The release lever of a car's glasses bin needs a part that returns it and also keeps it in its bearings. All positions are from the lever's 3.8 mm axle. The axle lies in two sockets, 12 mm either side of centre, that are open toward the roof. Their rims stand 2 mm above the axle, level with two bosses at 18.5 mm either side with 2.45 mm pilot holes. The lever's heel is 23.5 mm behind the axle and 0.2 mm above it. It rises 2.5 mm as the lever swings 6°. A finger presses 33 to 42 mm behind the axle and should need no more than 15 N. There is 8 mm of room above the axle. Yearly quantity: 200,000.

One flat stamping does both jobs. Its 46 x 10 mm bar lies across the sockets and shuts the axle in, held by a screw into each boss. An 8 mm wide tang reaches back to the heel.

The strip is 0.4 mm stainless 301, cut and bent in a progressive die. The tang slopes 6° to meet the heel and is bent 5° further in its free state, so it presses at rest. The tang alone gives 3.8 N/mm; the bar twists between its screws and softens this to about 2 N/mm.

At full swing the heel sees about 8 N, which is under 6 N at the finger. Where the tang reaches its plain width, 8 N x 17 mm gives about 640 MPa, so the strip must be hard rolled. Radii of 1.5 mm lead the tang into the bar, where a sharp corner would start cracks.

The part in FreeCAD (millimetres):

```python
"""Leaf spring, as fitted with the lever at rest, but drawn upside down: +z points away from the roof.

The origin is the middle of the bar's front edge, on its roof side: 5 mm in front of the lever's axle and 2.4 mm above it.
+x runs back to the heel.
"""

import math

import FreeCAD as App
import Part
from FreeCAD import Vector

SIDES = (-1, 1)
LEAF_T = 0.4
LEAF_R = 2
LEAF_SCREW_X = 18.5
LEAF_BAR, LEAF_TANG, LEAF_ROOT_R, LEAF_RUN = (46, 10), 8, 1.5, (11.5, 6, 17.3)
CLEAR_D = 3.3


def strip(t, r, width, run):
    """Bent strip that starts along +x with its underside on z = 0; r is the bend's inner radius."""
    start, angle, length = run

    def point(x, z):
        return Vector(x, -width / 2, z)

    def on_bend(radius, turn):
        a = math.radians(turn)
        return point(start + radius * math.sin(a), t + r - radius * math.cos(a))

    a = math.radians(angle)
    along = Vector(math.cos(a), 0, math.sin(a)) * length
    outer, inner = on_bend(r + t, angle), on_bend(r, angle)

    edges = [
        Part.LineSegment(point(0, 0), point(start, 0)),
        Part.Arc(point(start, 0), on_bend(r + t, angle / 2), outer),
        Part.LineSegment(outer, outer + along),
        Part.LineSegment(outer + along, inner + along),
        Part.LineSegment(inner + along, inner),
        Part.Arc(inner, on_bend(r, angle / 2), point(start, t)),
        Part.LineSegment(point(start, t), point(0, t)),
        Part.LineSegment(point(0, t), point(0, 0)),
    ]
    profile = Part.Wire([e.toShape() for e in edges])
    return Part.Face(profile).extrude(Vector(0, width, 0))


# its bar, screwed down beside both sockets, shuts the latch's axle in
bar = Part.makeBox(LEAF_BAR[1], LEAF_BAR[0], LEAF_T, Vector(0, -LEAF_BAR[0] / 2, 0))
bar = bar.makeFillet(1, [e for e in bar.Edges if e.BoundBox.ZLength > LEAF_T / 2])
for s in SIDES:
    bar = bar.cut(Part.makeCylinder(CLEAR_D / 2, LEAF_T, Vector(LEAF_BAR[1] / 2, s * LEAF_SCREW_X, 0)))

# the tang runs into the bar with a radius
root = Part.makeBox(
    2 * LEAF_ROOT_R,
    LEAF_TANG + 2 * LEAF_ROOT_R,
    LEAF_T,
    Vector(LEAF_BAR[1] - LEAF_ROOT_R, -LEAF_TANG / 2 - LEAF_ROOT_R, 0),
)
for s in SIDES:
    root = root.cut(
        Part.makeCylinder(
            LEAF_ROOT_R,
            LEAF_T,
            Vector(LEAF_BAR[1] + LEAF_ROOT_R, s * (LEAF_TANG / 2 + LEAF_ROOT_R), 0),
        )
    )

result = bar.fuse(root).fuse(strip(LEAF_T, LEAF_R, LEAF_TANG, LEAF_RUN)).removeSplitter()
Part.show(result)
```
